- Lower half of a drone's slide-in battery case. It must enclose a soft pouch cell completely.
- Datum: middle of the nose face's lower edge; y rearward, z up.
- Bay: 34.5 wide and 13.8 high. Its mouth has filled lower corners: 45° slopes that rise outward from x = ±14.9 at z = 0. Its sill ends at y = 86.7, so that the case's rear end stands out 3.8.
- A 1.0 mm lid closes it at z = 12.4; case length 90.5. The lid's latch, 14 wide, dips to 3.0 below that plane at the rear wall.
- Cell: 30 x 56 x 8.5, its long edges rounded to 2.0, y = 10.5 to 66.5. Leads of 2.3 mm pass over it.
- Socket: 10 x 6 x 6, flush with the nose, centre z = 6.4. Side keyways 1.4 wide and 0.8 deep, 2.9 from the face.
- Charger board: 26 x 17 x 0.8, y = 72.2 to 89.2, underside z = 2.4. Its USB socket, 7.8 x 2.9, is mid-rear; a lamp is at x = -6.4. The charging plug pushes it forward.
- Pulled out with one finger.
- 60,000 a year.

A pouch cell has no strength of its own, so the tray walls it in on all sides, 1.0 mm thick. Moulded ABS is tough and can be welded to a lid of the same plastic.

The outside is 34 mm wide. Two 2.5 mm bevels on the lower edges match the filled corners of the mouth; upside down, the square edges meet them and the pack will not enter. A 1 mm chamfer under the nose helps it in.

Inside there is 11.4 mm of height over an 8.5 mm cell. The remaining 2.9 mm passes the 2.3 mm leads and leaves some room for swelling.

The charger board lies on two ribs. Its front edge drops behind two steps, which take the push of the plug; glue alone would be loaded at every charge. Ribs in the socket's keyways do the same for the battery contacts.

One slide forms the holes for USB socket and lamp. Three slots under the charger let air in, clear of the cell. A lip 22 mm wide, reaching 2.8 mm below the rear end, gives the finger its hold.

The model, in FreeCAD:

```python
"""Battery tray. Closed all round the pouch. The brief's datum, the nose's lower edge before its chamfer, lies at (0, -19.5, 39.6) here; the axes run the same way."""

import math
import FreeCAD as App
import Part
from FreeCAD import Vector

THIN = 1.0
FINE_DRAFT = 0.6
PLAY = 0.12
PACK_X = 17.0
PACK_Y = (-19.5, 71.0)
PACK_Z = (39.6, 53.0)
PACK_KEY, PACK_LEAD_IN, PACK_LIP = 2.5, (1.0, 0.6), (22.0, 1.2, 2.8)  # bevel of the two lower edges; chamfers of the nose and of the mouth; the finger lip
CHARGER_VENTS = ((3.6, 5.8, 11.0), 66.0, (1.0, 4.6))
LATCH_W = 14.0
CHARGER, CHARGER_Y, CHARGER_Z, USB = (26.0, 17.0, 0.8), 61.2, 42.0, (7.8, 2.9)  # micro-USB B socket
CHARGER_STOP_X, CHARGER_STOP, CHARGER_LEDGE, CHARGER_LEAD_IN = 11.4, 4.0, 1.0, 0.6  # the steps at the board's front edge: place, length ahead of it and under it, chamfer
CHARGE_LAMP = (-6.4, 6.6, 1.4)
CONNECTOR = (10.0, 6.0, 6.0)
CONNECTOR_Z = 46.0
KEYWAY = (2.9, 1.4, 0.8)  # in both flanks of plug and socket: from the mating face, width, depth
SIDES = (1, -1)


def prism(points, along):
    """A polygon extruded along a vector."""
    return Part.Face(Part.makePolygon(points + points[:1])).extrude(along)


def rect(x0, x1, y0, y1, r=0):
    """The limits of a rectangle and the radius of its corners."""
    return min(x0, x1), max(x0, x1), y0, y1, r


def plate(w, l, at=(0, 0), r=0):
    return rect(at[0] - w / 2, at[0] + w / 2, at[1] - l / 2, at[1] + l / 2, r)


def outline(shape, z, inset=0.0):
    """The wire of a rectangle at height z, moved inward by the inset."""
    x0, x1, y0, y1, r = shape
    x0, x1, y0, y1 = x0 + inset, x1 - inset, y0 + inset, y1 - inset
    if not r:
        return Part.makePolygon([Vector(x0, y0, z), Vector(x1, y0, z), Vector(x1, y1, z), Vector(x0, y1, z), Vector(x0, y0, z)])
    r -= inset
    up = Vector(0, 0, 1)
    return Part.Wire([
        Part.makeLine(Vector(x0 + r, y0, z), Vector(x1 - r, y0, z)),
        Part.makeCircle(r, Vector(x1 - r, y0 + r, z), up, 270, 360),
        Part.makeLine(Vector(x1, y0 + r, z), Vector(x1, y1 - r, z)),
        Part.makeCircle(r, Vector(x1 - r, y1 - r, z), up, 0, 90),
        Part.makeLine(Vector(x1 - r, y1, z), Vector(x0 + r, y1, z)),
        Part.makeCircle(r, Vector(x0 + r, y1 - r, z), up, 90, 180),
        Part.makeLine(Vector(x0, y1 - r, z), Vector(x0, y0 + r, z)),
        Part.makeCircle(r, Vector(x0 + r, y0 + r, z), up, 180, 270),
    ])


def pad(shape, start, end, draft=0):
    """The outline extruded from one height to another, narrowing by its draft."""
    if not draft:
        return Part.Face(outline(shape, start)).extrude(Vector(0, 0, end - start))
    inset = abs(end - start) * math.tan(math.radians(draft))
    return Part.makeLoft([outline(shape, start), outline(shape, end, inset)], True, True)


def pack_bevels(more=0.0):
    """All that lies above the two bevels which key the pack."""
    x, z = PACK_X - PACK_KEY + math.sqrt(2) * more, PACK_Z[0]
    return prism([Vector(-x + 5, -50, z - 5), Vector(x - 5, -50, z - 5), Vector(x + 20, -50, z + 20), Vector(-x - 20, -50, z + 20)], Vector(0, 150, 0))


def pack_nose(more=0.0):
    """All that lies behind the chamfer under the nose."""
    y, z = PACK_Y[0] + PACK_LEAD_IN[0] - math.sqrt(2) * more, PACK_Z[0]
    return prism([Vector(-50, y + 5, z - 5), Vector(-50, 100, z - 5), Vector(-50, 100, z + 20), Vector(-50, y - 20, z + 20)], Vector(100, 0, 0))


LID_Z = PACK_Z[1] - THIN


def pack_outline(more=0.0):
    return rect(-PACK_X - more, PACK_X + more, PACK_Y[0] - more, PACK_Y[1] + more, 2.0 + more)


def pack_body(wall=0.0):
    """The tray, with its keying bevels and the chamfer under its nose; with a wall, the room inside it."""
    body = pad(pack_outline(-wall), LID_Z + bool(wall), PACK_Z[0] + wall, FINE_DRAFT)
    return body.common(pack_bevels(-wall)).common(pack_nose(-wall))


def connector_keys(face_y, way, start, end):
    """The two ribs that stand in a connector's keyways and take the pull of the contacts."""
    x, (at, width, depth) = CONNECTOR[0] / 2, KEYWAY
    return [pad(plate(2 * depth, width - 0.2, (side * (x + 0.1), face_y + way * at)), start, end, FINE_DRAFT) for side in SIDES]


def end_holes():
    """In the pack's rear wall: for the charging socket and the lamp."""
    top, (x, _, d), inner = CHARGER_Z + CHARGER[2], CHARGE_LAMP, PACK_Y[1] - THIN - 0.6
    socket = pad(plate(USB[0] + 0.3, USB[1] + 0.3, (0, top + USB[1] / 2), 0.6), -inner, -PACK_Y[1] - 40)
    return [socket.rotated(Vector(0, 0, 0), Vector(1, 0, 0), 90),
            Part.makeCylinder(d / 2, PACK_Y[1] + 40 - inner, Vector(x, inner, top + d / 2), Vector(0, 1, 0))]


def tray_notches():
    """In the front wall for the socket, in the rear wall for the latch."""
    return [pad(plate(CONNECTOR[0] + 0.3, 4, (0, PACK_Y[0])), LID_Z + 1, CONNECTOR_Z - CONNECTOR[2] / 2, FINE_DRAFT),
            pad(plate(LATCH_W + 1, 4, (0, PACK_Y[1])), LID_Z + 1, LID_Z - 3.6, FINE_DRAFT)]


floor, edge, top = PACK_Z[0] + THIN, CHARGER_Y - CHARGER[1] / 2, CHARGER_Z + CHARGER[2]
stop = [(edge - CHARGER_STOP, floor), (edge + CHARGER_LEDGE, floor), (edge + CHARGER_LEDGE, CHARGER_Z), (edge - PLAY, CHARGER_Z), (edge - PLAY, top),
        (edge - PLAY - CHARGER_LEAD_IN, top + CHARGER_LEAD_IN), (edge - CHARGER_STOP, top + CHARGER_LEAD_IN)]
tray = pack_body().cut(pack_body(THIN))

# the lip that a finger pulls it out by
width, t, depth = PACK_LIP
parts = [pad(plate(width, t, (0, PACK_Y[1] - 0.2 - t / 2), 0.3), PACK_Z[0] + 0.3, PACK_Z[0] - depth, FINE_DRAFT)]
for y in (PACK_Y[0] + 2.2, PACK_Y[0] + 5):
    parts.append(pad(plate(CONNECTOR[0], THIN, (0, y)), floor, CONNECTOR_Z - CONNECTOR[2] / 2))
parts += connector_keys(PACK_Y[0], 1, floor, CONNECTOR_Z + 2)
for side in SIDES:
    parts.append(pad(rect(side * (CONNECTOR[0] / 2 + 0.15), side * (CONNECTOR[0] / 2 + 1.35), PACK_Y[0] + 0.7, PACK_Y[0] + KEYWAY[0] + 1), floor, CONNECTOR_Z + 2.5, FINE_DRAFT))
    parts.append(pad(plate(THIN, CHARGER[1] / 2 - 1.5, (side * (CHARGER[0] / 2 - 4.6), CHARGER_Y + CHARGER[1] / 4 + 0.25)), floor, CHARGER_Z))
    # the board's front edge drops behind a step, which takes the push of the charging plug
    parts.append(prism([Vector(side * CHARGER_STOP_X - THIN / 2, y, z) for y, z in stop], Vector(THIN, 0, 0)))
    # finger grips on the end that stands out
    parts += [pad(plate(THIN + 0.25, 1.4, (side * x, PACK_Y[1] + 0.1)), LID_Z, PACK_Z[0], FINE_DRAFT) for x in (9, 11.4, 13.8)]
tray = tray.multiFuse(parts).removeSplitter()

for tool in end_holes() + tray_notches():
    tray = tray.cut(tool)
# air for the charger, under its ground copper and well behind the cell
xs, y, size = CHARGER_VENTS
for x in xs:
    tray = tray.cut(pad(plate(*size, (x, y), 0.4), PACK_Z[0] - 1, floor + 0.5))

result = tray.removeSplitter()
Part.show(result)
```
